This is the left cheek of the wrist fork, the side without a drive. Datum: the wrist axis at mid-fork; distances run back along the forearm.

It seats on the forearm 31.5 mm out, with M5 threads 90 and 144 mm back, 38 above and below. Its rear end faces a step in the forearm, 155 mm back. The 4 mm dowels are 107 back and 42 above, and 127 back and 42 below.

It holds the outer ring of a bearing, 37 mm across and 7 wide, whose inner face is also 31.5 mm out. The load is about 500 N at peak, and the ring must stay tight at 70 °C.

Two cables, 4.5 and 3.5 mm, come from the forearm, go once round the wrist axis on the outside and enter the wrist through the bearing's middle. The wrist turns ±145°. A motor's end, 32 mm across with plugs beside it, comes through 112.5 mm back.

A moulded cover closes the outside, 48 mm out, on six M3. Quantity: 800 a year.

The cheek is flat and 16.5 mm thick, with an accurate seat on one face and a channel in the other, so I mill it from 6061 plate in two set-ups.

The bearing's seat is 0.02 mm smaller than the ring. By 70 °C the aluminium outgrows the steel by 0.021 mm, so nothing is left of the press, and by the press alone the ring would not stay tight. So I also bond it in, with a medium-strength bearing retaining compound rated well above 70 °C. Even if all 500 N pulled along the seat, its 37π × 7 = 814 mm² would carry only 0.6 N/mm², and such a compound holds several times that when warm. Its hold at 70 °C is still to be tested. A worn bearing can be pressed out. Behind it a 2 mm shoulder stops the ring, and a 33 mm opening lets the cables into the wrist.

From the outside a channel 7.5 mm deep runs from the motor's window to the wrist axis, where it is still 56 mm wide. There the cables lie in their loop and wind and unwind as the wrist turns. A thread in its floor takes a cable tie, so the movement stays in the loop.

A 56 mm square window passes the motor's end and its plugs. Round the bearing the cheek keeps a radius of 39 mm, which leaves 11 mm of rim beside the channel for the cover's screws. The M5 heads sit 6 mm deep, under the cover.

CAD program (FreeCAD, mm):

```python
"""Wrist support. X runs forward along the forearm, with the wrist axis at X = 405; Y runs outward from mid-fork, and Z up."""

import math
import FreeCAD as App
import Part
from FreeCAD import Vector

WRIST_X = 405
LEAD_IN = 0.5
EDGE_BREAK = 0.4  # on the cut edges that a hand meets
SLIP = 0.03
PITCH = {3: 0.5}
CLEAR = {5: 5.5}
OUTWARD = Vector(0, 1, 0)


def polar(r, angle, at=(0, 0)):
    return at[0] + r * math.cos(math.radians(angle)), at[1] + r * math.sin(math.radians(angle))


def pairs(*points):
    """Each point and its mirror image across the first axis."""
    return [(x, s * y) for x, y in points for s in ((1, -1) if y else (1,))]


def rect(x0, x1, y0, y1, r):
    """A rounded rectangle as an outline: the circles (x, y, r) that it is laid round."""
    return [(x0 + r, y0 + r, r), (x1 - r, y0 + r, r), (x1 - r, y1 - r, r), (x0 + r, y1 - r, r)]


BEARING_5_D, BEARING_5_WIDTH, BEARING_5_TIGHT = 37, 7, 0.02  # 6805
TIE_SCREW = 3
FORK_START, FORK_ROOT, FORK_IN, FORK_OUT, FORK_R = 250, 325, 31.5, 48, 39
# Points and outlines are (x, y) as seen from outside, with y running down
FORK_TAPER = [(318, 51, 100), (WRIST_X, 0, FORK_R), (318, -51, 100)]
FORK = [(FORK_START + 10, -39, 10), *FORK_TAPER, (FORK_START + 10, 39, 10)]
FORK_COVER_SCREWS = pairs((254.5, 20), (338, 43), polar(35.3, 55, (WRIST_X, 0)))
FORK_BOLTS, FORK_PINS = pairs((261, 38), (315, 38)), [(278, 42), (298, -42)]
FORK_TIE_AT = (324, 22.5)
ABOVE = 3


def spans(circles, inset=0):
    """The straight runs of an outline that is laid anticlockwise round circles (x, y, r)."""
    runs = []
    for (ax, ay, ar), (bx, by, br) in zip(circles, circles[1:] + circles[:1]):
        way = math.degrees(math.atan2(by - ay, bx - ax) - math.acos((ar - br) / math.hypot(bx - ax, by - ay)))
        runs.append((polar(ar - inset, way, (ax, ay)), polar(br - inset, way, (bx, by)), way))
    return runs


def outline(circles, level, inset=0):
    """That outline as a wire at Y = level."""
    def point(p):
        return Vector(p[0], level, -p[1])

    runs, edges = spans(circles, inset), []
    for (start, end, way), (after, _, next_way), (x, y, r) in zip(runs, runs[1:] + runs[:1], circles[1:] + circles[:1]):
        middle = polar(r - inset, way + (next_way - way) % 360 / 2, (x, y))
        edges.append(Part.LineSegment(point(start), point(end)).toShape())
        edges.append(Part.Arc(point(end), point(middle), point(after)).toShape())
    return Part.Wire(edges)


def prism(circles, low, high, inset=0):
    return Part.Face(outline(circles, low, inset)).extrude(OUTWARD * (high - low))


def spun(profile, at):
    """A profile of points (r, Y), turned about the hole's axis."""
    x, y = at
    points = [Vector(x + r, level, -y) for r, level in profile]
    face = Part.Face(Part.makePolygon(points + points[:1]))
    return face.revolve(Vector(x, 0, -y), OUTWARD, 360)


def rod(d, low, high, at):
    return Part.makeCylinder(d / 2, high - low, Vector(at[0], low, -at[1]), OUTWARD)


def pilot_depth(screw):
    """How far the tap drill goes on below a blind thread."""
    return math.ceil(4 * PITCH[screw]) / 2 + 0.5


def tapped(screw, top, floor, at):
    r, core, end = screw / 2, (screw - PITCH[screw]) / 2, floor - pilot_depth(screw)
    return spun([(0, top + ABOVE), (r, top + ABOVE), (r, floor), (core, floor), (core, end), (0, end)], at)


def broken(circles, level, way):
    """The ring that breaks the edge of an outline at Y = level, on a face that looks along way (1 or -1)."""
    ring = prism(circles, level - 0.8 * way, level + 0.5 * way, -0.5)
    core = Part.makeLoft([outline(circles, level + h * way, EDGE_BREAK + h) for h in (-1, 1)], True, True)
    return ring.cut(core)


WRIST_AT = (WRIST_X, 0)
JOURNAL_5_END = FORK_IN + BEARING_5_WIDTH
SUPPORT = [(x + 0.2 * (x < 300), z, r) for x, z, r in FORK]
SUPPORT_FLOOR, SUPPORT_BOLT_SEAT = JOURNAL_5_END + 2, FORK_OUT - 6

cuts = []

# inside
# seat of the 6805: the ring is bonded in too, as the press is gone at 70 degrees
r = (BEARING_5_D - BEARING_5_TIGHT) / 2
cuts.append(spun([(0, FORK_IN - ABOVE), (r + LEAD_IN, FORK_IN - ABOVE), (r + LEAD_IN, FORK_IN),
                  (r, FORK_IN + LEAD_IN), (r, JOURNAL_5_END), (0, JOURNAL_5_END)], WRIST_AT))

# dowel holes
r, floor = (4 + SLIP) / 2, FORK_IN + 7
for p in FORK_PINS:
    cuts.append(spun([(0, FORK_IN - ABOVE), (r + LEAD_IN, FORK_IN - ABOVE), (r + LEAD_IN, FORK_IN),
                      (r, FORK_IN + LEAD_IN), (r, floor), (r - 0.1, floor), (r - 0.1, floor + 1), (0, floor + 1)], p))

# bolt holes
cuts += [rod(CLEAR[5], FORK_IN - ABOVE, FORK_OUT + 1, p) for p in FORK_BOLTS]

# cheek
ahead = Part.makeBox(200, 100, 200, Vector(FORK_ROOT, 0, -100))
cuts.append(broken(SUPPORT, FORK_IN, -1).common(ahead))

# outside
# cable channel
cuts.append(prism([(288, -9, 22), (WRIST_X, 0, 28), (288, 9, 22)], SUPPORT_FLOOR, FORK_OUT + ABOVE))

# window to motor 5's sockets
cuts.append(prism(rect(260, 316, -28, 28, 12), FORK_IN - 1, FORK_OUT + ABOVE))

# way into the wrist
cuts.append(rod(BEARING_5_D - 4, JOURNAL_5_END - 1, SUPPORT_FLOOR + ABOVE, WRIST_AT))

# bolt seats
cuts += [rod(9.5, SUPPORT_BOLT_SEAT, FORK_OUT + ABOVE, p) for p in FORK_BOLTS]

# cable tie screw
cuts.append(tapped(TIE_SCREW, SUPPORT_FLOOR, SUPPORT_FLOOR - 5, FORK_TIE_AT))

# cover screws
cuts += [tapped(3, FORK_OUT, FORK_OUT - 7, p) for p in FORK_COVER_SCREWS]

# seat of the cover
cuts.append(broken(SUPPORT, FORK_OUT, 1))

part = prism(SUPPORT, FORK_IN, FORK_OUT)
for cut in cuts:
    part = part.cut(cut)

result = part
Part.show(result)
```
